- Connects a drone's landing leg to its skid. Datum: the crossing of the two axes, which are square to each other.
- Skid: level 20 mm carbon tube, 18 mm inside, that runs on through both sides. It has a 3.4 mm cross hole at the datum, square to skid and leg.
- Leg: same size of tube, rising 22° from plumb. Its end is 13 mm from the datum.
- Ground: 17 mm below the skid's axis, under soft sleeves that give a little. The tee shouldn't touch it.
- The nearest sleeve begins 26 mm along the skid.
- Hard landing: 350 N up through the joint. Mud and pesticide.
- Yearly need: 1,200.

Two tubes must meet without cutting into each other, so the skid passes whole through a block and the leg stops 3 mm short of it. The block is a 26 mm cube, milled from 6061 and anodised, with 3 mm of wall beside the skid's 20.06 mm bore.

The skid is held by an M3 bolt through its cross hole, which stops it sliding and turning. The bolt's head sits in a 1 mm spot face. The leg goes 30 mm into a 24 mm sleeve with a slit and an M3 pinch screw, so it can be changed.

Because the leg leans, the cube's lower edge would reach 16.9 mm below the skid's axis, and the ground is at 17. Rounding the two lower edges at 8 mm brings that down to 14.5 mm. The sleeves can then give 2.5 mm before metal touches the ground.

The model, in FreeCAD:

```python
"""Skid tee. The origin is the crossing of the two axes; X runs up the leg, 22 degrees from plumb, and Z along the skid."""

import math
import FreeCAD as App
import Part
from FreeCAD import Vector

CLEAR = {3: 3.4, 4: 4.5}
LEAD_IN = 0.5
SOCKET_PLAY = 0.06
LEG_TUBE = 20
LEG_SLEEVE = 24
BAND_RISE, BAND_LENGTH = 0.5, 8
LUG_REACH, LUG_HEIGHT, LUG_FILLET, LUG_END = 8, 10, 5.2, 3
PINCH_OFFSET, SPOT_FACE = 4, 6
SLIT, SLIT_SAW, SLIT_OVER = 1, 40, 2
TEE_BLOCK, TEE_CORNER, TEE_SHOULDER, TEE_MOUTH, SKID_BOLT_SINK = 26, 8, 13, 43, 1
UP, DOWN = Vector(0, 0, 1), Vector(0, 0, -1)


def bore(part, at, way, d, depth, lead_in=0):
    part = part.cut(Part.makeCylinder(d / 2, depth, at, way))
    if lead_in:
        part = part.cut(Part.makeCone(d / 2 + lead_in, d / 2, lead_in, at, way))
    return part


def make_band():
    reach = LEG_SLEEVE / 2 + LUG_REACH
    radius = LEG_SLEEVE / 2 + BAND_RISE
    half = LUG_HEIGHT / 2

    # centre of the fillet between the ring and the lug's upper side
    z = half + LUG_FILLET
    y = math.sqrt((radius + LUG_FILLET) ** 2 - z ** 2)
    centre = Vector(0, y, z)
    on_ring = centre * (radius / (radius + LUG_FILLET))
    on_lug = Vector(0, y, half)
    inward = (on_ring - centre) + (on_lug - centre)
    inward.normalize()
    middle = centre + inward * LUG_FILLET

    def low(p):
        return Vector(p.x, p.y, -p.z)

    top, bottom = Vector(0, reach, half), Vector(0, reach, -half)
    profile = Part.Wire([
        Part.Arc(low(on_ring), Vector(0, -radius, 0), on_ring).toShape(),
        Part.Arc(on_ring, middle, on_lug).toShape(),
        Part.LineSegment(on_lug, top).toShape(),
        Part.LineSegment(top, bottom).toShape(),
        Part.LineSegment(bottom, low(on_lug)).toShape(),
        Part.Arc(low(on_lug), low(middle), low(on_ring)).toShape(),
    ])
    profile.translate(Vector(TEE_MOUTH, 0, 0))
    band = Part.Face(profile).extrude(Vector(-BAND_LENGTH, 0, 0))
    ends = [e for e in band.Edges
            if e.CenterOfMass.y > reach - 0.01 and abs(e.CenterOfMass.z) < 0.01]
    return band.makeFillet(LUG_END, ends)


def make_kerf(root):
    saw_x = root + SLIT_SAW / 2 + 0.5
    saw_y = LEG_TUBE / 2 - SLIT_OVER + SLIT_SAW / 2
    r, z = SLIT_SAW / 2, -SLIT / 2
    near, far = Vector(saw_x, saw_y - r, z), Vector(saw_x, saw_y + r, z)
    run = Vector(SLIT_SAW, 0, 0)
    profile = Part.Wire([
        Part.Arc(far, Vector(saw_x - r, saw_y, z), near).toShape(),
        Part.LineSegment(near, near + run).toShape(),
        Part.LineSegment(near + run, far + run).toShape(),
        Part.LineSegment(far + run, far).toShape(),
    ])
    return Part.Face(profile).extrude(Vector(0, 0, SLIT))


def add_sleeve(part):
    """A slit sleeve along X that grips a tube: a band at its mouth carries the lug of an M3 pinch screw."""
    root = TEE_BLOCK / 2
    rod = Part.makeCylinder(LEG_SLEEVE / 2, TEE_MOUTH - root, Vector(root, 0, 0), Vector(1, 0, 0))
    part = part.multiFuse([rod, make_band()]).removeSplitter()

    part = bore(part, Vector(TEE_MOUTH, 0, 0), Vector(-1, 0, 0),
                LEG_TUBE + SOCKET_PLAY, TEE_MOUTH - TEE_SHOULDER, LEAD_IN)
    part = part.cut(make_kerf(root))

    pinch = Vector(TEE_MOUTH - BAND_LENGTH / 2, LEG_SLEEVE / 2 + PINCH_OFFSET, 0)
    part = bore(part, pinch + UP * (LUG_HEIGHT / 2), UP, SPOT_FACE, LUG_HEIGHT / 2)
    part = bore(part, pinch, UP, CLEAR[3], LUG_HEIGHT)
    return bore(part, pinch, DOWN, 3, LUG_HEIGHT)


def make_skid_tee():
    half = TEE_BLOCK / 2
    tee = Part.makeBox(TEE_BLOCK, TEE_BLOCK, TEE_BLOCK, Vector(-half, -half, -half))
    corners = [e for e in tee.Edges
               if e.CenterOfMass.x < -half + 0.01 and abs(e.CenterOfMass.z) < 0.01]
    tee = tee.makeFillet(TEE_CORNER, corners)
    tee = add_sleeve(tee)
    tee = bore(tee, Vector(0, 0, half), DOWN, LEG_TUBE + SOCKET_PLAY, TEE_BLOCK, LEAD_IN)
    tee = bore(tee, Vector(0, -half, 0), Vector(0, 1, 0), CLEAR[3], TEE_BLOCK)
    tee = bore(tee, Vector(0, -half, 0), Vector(0, 1, 0), SPOT_FACE, SKID_BOLT_SINK)
    return tee.removeSplitter()


result = make_skid_tee()
Part.show(result)
```
